When a spinning drone hovers, each wing tries to fly outward along its axis. A collar on the inner end of the wing's tube must hold it back against a thrust bearing. X runs outward from the tube's inner end.

- Tube: aluminium, 5.96 mm outside, 4 mm bore, with a 2.05 mm cross hole at X = 3.
- Thrust bearing washer: 6 mm bore, 11.8 mm outside, face at X = 6.
- Pull: 150 N outward, steady, while the wing pitches to and fro about the tube.
- The other wing's tube ends at X = −1, so nothing may reach past that.
- Fixed ribs stand 7.8 mm to either side of the axis.
- It must come off with a driver from one side, because the far side can't be reached with a spanner.
- 10 a year, used dry.

The face has to be flat and square to the bore, or the thrust bearing would be loaded on one side. That makes it a turned part, with the thrust face, rim and bore cut in one chucking. 6061 is strong enough and light.

The collar is 12 mm across and 6 mm long, so it covers nearly the whole washer and leaves 1.8 mm to the ribs. Its bore is 6 mm. One M2 countersunk screw crosses the middle, through the tube. The head sinks into one wall and the thread is in the other, so no nut is needed. But a plain thread can shake loose, and this one screw carries the wing's whole pull: it goes in with threadlocker, of a low-strength grade that the driver can still undo. Both threads are degreased first, the threadlocker gets a day to cure before the wing spins, and it's put on afresh whenever the screw has been out. Only the sides of the flat head stand out of the round rim, by 0.4 mm, and they clear the ribs.

The screw is cut on two planes: 150 N / (2 × 2.07 mm²) = 36 MPa. Between the hole and the tube's end there are 2 mm of tube wall, and tearing them out would take a shear of 150 / (4 × 2 × 0.98) = 19 MPa at this load, also low. The rims are broken by 0.3 mm.

CAD program (CadQuery, mm):

```python
"""Thrust collar. Screwed through the wing's tube (SPAR); it passes the wing's centrifugal pull to the thrust bearing.

Z here is the brief's X: the tube's inner end is at Z = 0, and the thrust face at Z = 6.
"""

import cadquery as cq

EDGE = 0.3
SPAR_D = 6
COLLAR_D, COLLAR_L = 12, 6
CROSS_HOLE = 2.05  # clearance for the M2 screw, as in the tube
SUNK_HEAD_D = 4.5

collar = (
    cq.Workplane("XY")
    .circle(COLLAR_D / 2)
    .circle(SPAR_D / 2)
    .extrude(COLLAR_L)
    .edges("%CIRCLE")
    .chamfer(EDGE)
)
collar = (
    collar.copyWorkplane(cq.Workplane("YZ", origin=(COLLAR_D / 2, 0, COLLAR_L / 2)))
    .pushPoints([(0, 0)])
    .cskHole(CROSS_HOLE, SUNK_HEAD_D, 90, depth=COLLAR_D / 2)
    .pushPoints([(0, 0)])
    .hole(2, COLLAR_D)  # M2 thread in the far wall; the screw goes in with low-strength threadlocker
)

result = collar
```
